Specimens are bolted to this plate, which swings ±2° at 4 Hz. Datum: its centre.
- Beneath lie a carrier (x ±137, y ±222) and two ribs, each 124 × 608, centred at x = ±200, all level.
- M6 screws go down into the carrier, heads sunk: (±21, 0), (0, ±21), (±38/±114, ±192), (±192, ±38/±114).
- The carrier's 8 mm dowels stand 8 proud at (0, ±192).
- M8 screws come up through the ribs, reaching 12 mm past them: x = ±200 with ±15.5 and ±46.5, y = ±291.
- M6 threads for fixtures, every quarter turn: (0/±76, 153), (±107, 177/202). Once only: (±153/±214/±246, ±108), (±214/±246, 0), (0, 211/253), (±21, 20/232).
- Fixtures measure up to 550 square; 1,000 N on any thread.
- Inertia about the axis: 1.1 kg m² at most.

The plate spreads fixture loads to the carrier and ribs while adding little inertia. In 6061, 612 mm square and 14 mm thick, it weighs 14.2 kg and has 14.2 × (0.612² + 0.612²) / 12 = 0.9 kg m². Steel would nearly triple that.

The size leaves 31 mm round a 550 mm fixture. The thickness gives M6 screws more than two diameters of thread. It also lets the sunk heads go 6.5 mm deep with 7.5 mm left under them.

The fixing that hangs out farthest, at y = 253, is 31 mm beyond the carrier. Taking a strip 100 mm wide, 1,000 N pressing down there gives about 10 MPa and roughly 0.01 mm of bending. Pulling up, it bends the plate from the screws at y = 192, which are 61 mm away: about 19 MPa and 0.05 mm. Both are small, so the plate needs no ribs of its own.

Both faces are milled flat. The underside slips over the carrier's dowels with one reamed hole and one slot, 9 mm deep, so the fixture surface above stays unbroken there. Fixture threads go right through.

The model, in CadQuery:

```python
"""Table. The origin is the centre of its underside; the fixture surface is at z = 14."""

from math import radians, tan
import cadquery as cq

CLEAR = {3: 3.4, 4: 4.5, 5: 5.5, 6: 6.6, 8: 9, 10: 11, 12: 13.5}
COUNTERBORE = {4: 8, 5: 10, 6: 11, 8: 14, 10: 18, 12: 20}
SLIP = 0.04
DRILL_POINT = 140
PEG_SLOT_L, PEG_SLOT_W = 10, 8 + SLIP  # of two dowels, one locates in a reamed hole and the other only clocks, in a slot that points at the first
PLATE_EDGE = 2
TABLE_W = 612
TABLE_T = 14
TABLE_RIB_X = 200
TABLE_RIB_PITCH = 31
TABLE_RIB_Y = 291
HUB_SCREW_R, TABLE_SCREW_X, TABLE_SCREW_Y = 21, (38, 114), 192  # screws into the carrier, each quarter turn
FIXING_QUARTER = ((76, 153), (0, 153), (107, 177), (107, 202))  # mirrored, and repeated each quarter turn
FIXING_ROW_X, FIXING_ROW_Y, FIXING_REAR = (153, 214, 246), 108, (21, 232)
FIXING_MIDDLE, FIXING_REAR_Y = (21, 20), (211, 253)
DOWEL_D, DOWEL_DEPTH = 8, 9


def both(*values):
    return sorted({sign * v for v in values for sign in (-1, 1)})


def grid(xs, ys):
    xs, ys = (v if isinstance(v, (list, tuple)) else [v] for v in (xs, ys))
    return [(x, y) for y in ys for x in xs]


def spun(points):
    """Repeats these points each quarter turn."""
    return [p for x, y in points for p in ((x, y), (-y, x), (-x, -y), (y, -x))]


TABLE_RIB_BOLTS = grid(both(TABLE_RIB_PITCH / 2, 1.5 * TABLE_RIB_PITCH), both(TABLE_RIB_Y))
FIXINGS = spun([p for x, y in FIXING_QUARTER for p in grid(both(x), y)])
TABLE_SUNK = [*spun([(HUB_SCREW_R, 0)]), *grid(both(*TABLE_SCREW_X), both(TABLE_SCREW_Y)),
              *grid(both(TABLE_SCREW_Y), both(*TABLE_SCREW_X))]  # the last set passes through the ribs
FIXING_ROWS = [*grid(both(*FIXING_ROW_X), both(FIXING_ROW_Y)), *grid(both(*FIXING_ROW_X[1:]), 0), *grid(0, FIXING_REAR_Y),
               *[p for x, y in (FIXING_MIDDLE, FIXING_REAR) for p in grid(both(x), y)]]
TABLE_RIB_TAPS = [(c + x, y) for c in both(TABLE_RIB_X) for x, y in TABLE_RIB_BOLTS]

table = (
    cq.Workplane("XY")
    .rect(TABLE_W, TABLE_W)
    .extrude(TABLE_T)
    .edges("|Z")
    .fillet(PLATE_EDGE)
    .faces(">Z")
    .workplane(origin=(0, 0, 0))
    .pushPoints(TABLE_SUNK)
    .cboreHole(CLEAR[6], COUNTERBORE[6], 6.5)
    .pushPoints([*FIXINGS, *FIXING_ROWS])
    .hole(6)
    .pushPoints(TABLE_RIB_TAPS)
    .hole(8)
)

# reamed hole for the first dowel, with the drill that goes ahead of the reamer
pilot_r, pilot_depth = (DOWEL_D - 0.2) / 2, DOWEL_DEPTH + 1
point = pilot_r / tan(radians(DRILL_POINT / 2))
peg_hole = (
    cq.Workplane("XZ", origin=(0, -TABLE_SCREW_Y, 0))
    .polyline([
        (0, 0),
        (DOWEL_D / 2, 0),
        (DOWEL_D / 2, DOWEL_DEPTH),
        (pilot_r, DOWEL_DEPTH),
        (pilot_r, pilot_depth),
        (0, pilot_depth + point),
    ])
    .close()
    .revolve(360, (0, 0), (0, 1))
)
peg_slot = (
    cq.Workplane("XY", origin=(0, TABLE_SCREW_Y, 0))
    .slot2D(PEG_SLOT_L, PEG_SLOT_W, 90)
    .extrude(DOWEL_DEPTH)
)

result = table.cut(peg_hole).cut(peg_slot)
```
